The front of a toy dart launcher needs a rotating face that hides the gap round its five barrels and turns with them at 30 rpm. The forearm is two halves that part through the launcher's axis; from the outer face of its 1.6 mm end wall, which has a 40.4 mm round opening, the barrels end 18 mm ahead; they lie on a 10.5 mm radius, are 7.6 across at their mouths and thicken backward by 0.6° a side, and the darts' 7 mm sleeves must still stop on those mouths. Behind the wall the forearm is 45.8 mm across inside, and a rib with a 38 mm hole has its front 3.95 behind the datum at the forearm's parting, away from which wall and rib lean toward each other by 0.6° each; children will twist and push the part, and the barrels slip at 0.12 N m, but turned backward they meet a hard stop within a fifth of a turn; 100,000 a year.

No screw is needed here, because the forearm closes round the part in two halves. A flange 43.6 mm across sits behind the end wall with 0.45 mm of play and in front of the rib with 0.3, both at the forearm's parting. At the flange's edge farthest from it the draft takes 21.8 × tan 0.6° = 0.23 from each, so about 0.2 and 0.07 are left there; the part floats along the barrels and still turns freely. A push or pull goes into the forearm, not into the barrels.

The barrels themselves turn it. They pass through five 8 mm holes with about 0.15 mm clearance all round, and at the slipping torque they press on the holes with 0.12 / 0.0105 = 11 N together, which a 1.6 mm web carries. Backward, at the hard stop, the hand's whole twist comes on the holes: the 0.34 N m of EN 71-1's torque test makes 0.34 / 0.0105 = 32 N, under 3 MPa on the edge of even a single hole, which the web carries too.

The skirt is 40 mm across in the 40.4 mm opening. The face ends 13 mm ahead of the wall, so the barrels stand 5 mm proud and the darts' sleeves meet them first.

It is moulded in ABS with walls near 1.6 mm, as a cup that opens backward. The mould parts at the flange and is gated there, where the forearm hides the mark.

The part in CadQuery (millimetres):

```python
"""Muzzle. z runs forward along the forearm, and the outer face of its end wall lies at z = 100, CUFF_END[-1]."""

import cadquery as cq

WALL = 1.6
TRIM = 1.6  # thickness of the web with the five holes
PLAY = 0.15
CUFF_END = {1: 88, -1: 100}
BORES = 5
BORE_R = 10.5
TUBE_D = 7.6
MUZZLE_R, MUZZLE_END, MUZZLE_FLANGE = 20, 113, CUFF_END[-1] - WALL - 3 * PLAY


def ring(z):
    """Selects the circular edge centred on the axis at height z."""
    return cq.selectors.NearestToPointSelector((0, 0, z))


r, flange = MUZZLE_R, MUZZLE_FLANGE
muzzle = (
    cq.Workplane("XZ")
    .polyline([
        (0, MUZZLE_END),
        (r - 4, MUZZLE_END),
        (r - 3.8, MUZZLE_END - 1.6),
        (r - 1.2, MUZZLE_END - 1.8),
        (r - 0.1, flange + 5),
        (r, flange),
        (r + 1.8, flange),
        (r + 1.8, flange - WALL),
        (r - 1.6, flange - WALL),
        (r - 1.7, flange + 5),
        (r - 2.7, MUZZLE_END - 3.3),
        (r - 5.2, MUZZLE_END - 3.1),
        (r - 5.3, MUZZLE_END - TRIM),
        (0, MUZZLE_END - TRIM),
    ])
    .close()
    .revolve(360, (0, 0, 0), (0, 1, 0))
)
muzzle = muzzle.edges(ring(MUZZLE_END)).fillet(0.8)
muzzle = muzzle.edges(ring(MUZZLE_END - 1.8)).fillet(2)
muzzle = muzzle.edges(ring(MUZZLE_END - 3.3)).fillet(0.6)

bores = (
    cq.Workplane("XY", origin=(0, 0, MUZZLE_END - 2))
    .polarArray(BORE_R, 0, 360, BORES)
    .circle((TUBE_D + 0.4) / 2)
    .extrude(2)
)

result = muzzle.cut(bores)
```
